The nose of our robot vacuum rests on one swivelling caster, and this is its roller. It turns on a fixed steel pin of 3 mm diameter, whose axis is 12 mm above the floor.

The fork's slot is 22.4 mm wide at floor level and narrows to 21.9 mm at its roof, 24.8 mm up. Its front wall is 13 mm ahead of the pin; the rear is open.

The robot drives at 0.28 m/s and pivots on the spot, so the roller is often swung sideways while it rolls. It may briefly carry 19 N as the robot comes off a door sill. It must not mark wood or vinyl, and nobody will ever oil it. Expect grit, hair and damp. One goes into each of 60,000 robots a year.

With its axis 12 mm up, the roller is 24 mm in diameter. It is barrel-shaped, falling to 19.6 mm across at its ends. It touches a hard floor near the crown only, so it pivots without an edge scraping.

Nylon 6 runs dry on a steel pin. The load is light for it: even on 5 mm of the bore's length, 19 N is only 19 / (3 x 5) = 1.3 MPa.

The hub is 21 mm long and the barrel 20 mm, so only the small hub can rub on the fork. About 0.6 mm stays free on each side.

A solid barrel would sink as it cools. Instead a 2 mm web in the middle joins hub and shell, and both ends are hollow. The mould parts at the crown, and everything tapers away from there. The bore does too, from 3.2 mm in the middle to 3.4 mm at the ends, so it turns freely on the pin.

CAD program (CadQuery, mm):

```python
"""Caster roller, drawn about its own middle, with the pin's axis upright along z."""

import cadquery as cq

CASTER_R = 12.0
CASTER_W = 21.0
FRONT = "XZ"

half = CASTER_W / 2
result = (
    cq.Workplane(FRONT)
    .moveTo(CASTER_R - 2.2, -half + 0.5)
    .threePointArc((CASTER_R, 0), (CASTER_R - 2.2, half - 0.5))
    .polyline(
        [
            (CASTER_R - 3.4, half - 0.5),
            (CASTER_R - 3.6, 1),
            (3.6, 1),
            (3.4, half),
            (1.7, half),
            (1.6, 0),
            (1.7, -half),
            (3.4, -half),
            (3.6, -1),
            (CASTER_R - 3.6, -1),
            (CASTER_R - 3.4, -half + 0.5),
        ],
        includeCurrent=True,
    )
    .close()
    .revolve(360, (0, 0), (0, 1))
)
```
